Two table plates, each 20 thick and on its own four rail bearings, travel as one. An air cylinder drives only the rear plate. Two identical pieces, side by side, must take the front plate along.

From the middle of the 4 mm seam between the plates, each has an M8 thread 30 away, open to the underside. The piece goes below, as blanks lie on top. Rail bearings begin 46 to one side of the threads' line.

The cylinder can push with 1,560 N, and the brake on its rod can stop the table with 2,200 N. With a full stack in front and none behind, nearly all of either force passes through the two pieces, which share it. The plates are aligned by their rails, so the joint mustn't force them out of line. Oil and dust; 60 pieces a year.

Each plate stands on its own bearings, so this piece only passes on a push and pull, at most 1,100 N when the brake stops the table. A flat strap does that: 40 x 100 x 8 S235, laser-cut, with corners of 5 and a zinc finish.

Two 9 holes, 60 apart, take M8 screws from below. The 1 mm of clearance matters, because the rails set the plates first and the strap is then tightened where they happen to lie.

The force therefore passes by friction. At a coefficient of 0.15 each screw must clamp with 7.3 kN, which an M8 gives easily.

Strength doesn't decide the section: 1,100 N on (40 - 9) x 8 mm is 4.4 MPa. The width leaves 15.5 beside each hole and stays 26 clear of the rail bearings. The strap is symmetrical and fits either way round.

The part in build123d (millimetres):

```python
"""Table link."""

from build123d import *

UP = (0, 0, 1)
RIGHT = (1, 0, 0)
BACK = (0, 1, 0)
HANGING = (Align.CENTER, Align.CENTER, Align.MAX)


def at(x=0, y=0, z=0, axis=UP, x_dir=None):
    """A place whose z points along axis. A hole or screw there runs against the axis."""
    return Location(Plane((x, y, z), x_dir or (BACK if axis[0] else RIGHT), axis))


def on_face(points, z, axis=UP):
    return [at(x, y, z, axis) for x, y in points]


CLEARANCE = {4: 4.5, 5: 5.5, 6: 6.6, 8: 9, 10: 11, 12: 13.5, 16: 17.5}
LINK_W = 40
LINK_L = 100
LINK_T = 8
LINK_BOLTS = [(0, -30), (0, 30)]


def drill(places, d, depth):
    with Locations(*places):
        Cylinder(d / 2, depth, align=HANGING, mode=Mode.SUBTRACT)


def clear(places, size, depth):
    drill(places, CLEARANCE[size], depth)


def rectangle(w, h, r=0, centre=(0, 0)):
    with BuildSketch() as sketch:
        with Locations(centre):
            RectangleRounded(w, h, r) if r else Rectangle(w, h)
    return sketch.sketch


with BuildPart() as link:
    extrude(rectangle(LINK_W, LINK_L, 5), LINK_T)
    clear(on_face(LINK_BOLTS, LINK_T), 8, LINK_T)

result = link.part
```
